When the robot's top deck is glued to its body, something must hold it at the right height and in the middle until the adhesive sets. Eight pieces share the job, 400 a year, and they stay in the joint. Datum: the outer top corner of the body's wall. The wall is 3 mm thick and leans inward by 1.2° going down. Four pieces stand on straight wall, four on wall curved to 534 mm radius. The deck's underside must lie 9 mm above the datum. Its skirt hangs 1.5 mm outside the wall, and a bend of 9 mm inside radius joins the two. The top weighs up to 100 N. Adhesive must flow past the pieces, and both shells scatter a little in size.

The piece is a saddle that sits on the wall's edge while the bead is laid, and is bonded in with it. Its odd section and 400 a year suit powder-printed PA12, which needs no tool.

The slot is 3.4 mm wide for a 3 mm wall. Over the piece's 25 mm width the curved wall bows 0.15 mm, and over the inner leg's 9 mm depth the lean takes 0.19 mm. Together that is 0.34 mm, so one shape fits all eight places.

A flat, 8.5 mm wide and 9 mm above the edge, carries the deck. At 12.5 N each, the pressure is negligible. From there a slope runs down and outward, clear of the deck's bend, and guides the skirt as it comes down. Outside the wall a 1.2 mm lip centres the skirt. Level with the wall's edge it leaves 0.3 mm of play, but at the lip's top, where the deck's bend has begun, only 0.2 mm, and at the ends of the pieces on curved wall under 0.1 mm. Where the shells scatter by more, the skirt rubs on the lip and the wall must give, so the deck is pressed down until it lies on all eight flats. Between the saddles the joint stays open for adhesive.

The part in CadQuery (millimetres):

```python
"""Rim seat. The origin is the outer top corner of the wall; x runs along the wall, y up and z outward."""

import cadquery as cq

TUB_TOP = 702
SKIN = 3
RIM_TOP = 714
RIM_R = 12
RIM_GAP = 1.5  # between the rim's skirt and the tub, filled with adhesive: it takes up the two shells' scatter
RIM_SEAT_W, RIM_SEAT_REACH, RIM_SEAT_DROP, RIM_SEAT_LIP, RIM_SEAT_PLAY = 25, 16, 9, 1.2, 0.4  # saddles on the tub's edge, on which the rim deck lies


def rim_seat_section():
    """Across the wall, from the top of its outside: the slot sits on the tub's edge, the flat carries the deck, and slope and lip centre its skirt."""
    top, inside, lip = RIM_TOP - SKIN - TUB_TOP, -SKIN - RIM_SEAT_PLAY, RIM_SEAT_LIP
    slot = [(inside - 1, -RIM_SEAT_DROP), (inside, -RIM_SEAT_DROP + 1), (inside, 0), (0, 0), (0, -RIM_SEAT_DROP / 2)]
    back = [(RIM_GAP + SKIN - RIM_R, top), (-RIM_SEAT_REACH, top), (-RIM_SEAT_REACH, top - SKIN), (inside - SKIN, -RIM_SEAT_DROP)]
    return cq.Workplane("ZY").polyline([*slot, (lip, -RIM_SEAT_DROP / 2), (lip, lip), *back]).close()


seat = rim_seat_section().extrude(RIM_SEAT_W / 2, both=True)

result = seat
```
